A shaft-mounted gearbox in a carrier's hull is kept from turning by an arm, and this part holds the arm's far end. The arm ends in a rubber bush, 30 mm across and 20 mm long, with a 13 mm bore for an M12 x 40 screw on a 2.5 mm washer; from the bush's axis the hull's floor is 33 mm down, and the bush's end face stands 20 mm from the hull's side wall. The gearbox delivers 550 N m at its peak and the bush sits 200 mm from its axis, so the part takes 2.75 kN, reversing with the direction of travel, in a dry but shaken space. The yearly need is 80.

The force reverses, so the block should be fixed to two walls and not hang from one thin sheet. It fills the 20 mm between side wall and bush, stands on the floor, and is welded to both.

It is laser cut from 20 mm S355 and tapped M12 right through. The screw reaches 17.5 mm into the thread, almost one and a half diameters. Because the bush bears directly on the block's face, the screw is loaded only half a bush length, 10 mm, from its thread.

The block is 40 mm wide, 5 mm more than the bush at each side, so the sleeve is clamped on a full face. Even if the whole force acted sideways, the foot would see 2.75 kN x 33 mm / 5,333 mm³ = 17 MPa. The top corners are rounded by 8 mm.

CAD program (OpenSCAD, mm):

```openscad
// Anchor block, about the bush's axis: y is up, z runs along the screw, and z = 0 is the middle of the block's thickness.

$fn = 96;

HULL_T = 3;
HULL_Z0 = 58;
FLOOR_Z = HULL_Z0 + HULL_T;
WHEEL_Z = 156;
ARM_EYE = [-190, -62];
ANCHOR_W = 40;
ANCHOR_T = 20;
CORNER_R = 8;
BORE_D = 12;

foot = FLOOR_Z - WHEEL_Z - ARM_EYE[1];

// Square at the foot, rounded at the top.
module plan() {
    shoulder = ANCHOR_W / 2 - CORNER_R;
    hull() {
        translate([-ANCHOR_W / 2, foot])
            square([ANCHOR_W, shoulder - foot]);
        for (x = [-shoulder, shoulder])
            translate([x, shoulder])
                circle(r = CORNER_R);
    }
}

module block() {
    linear_extrude(height = ANCHOR_T, center = true)
        difference() {
            plan();
            circle(d = BORE_D);
        }
}

block();
```
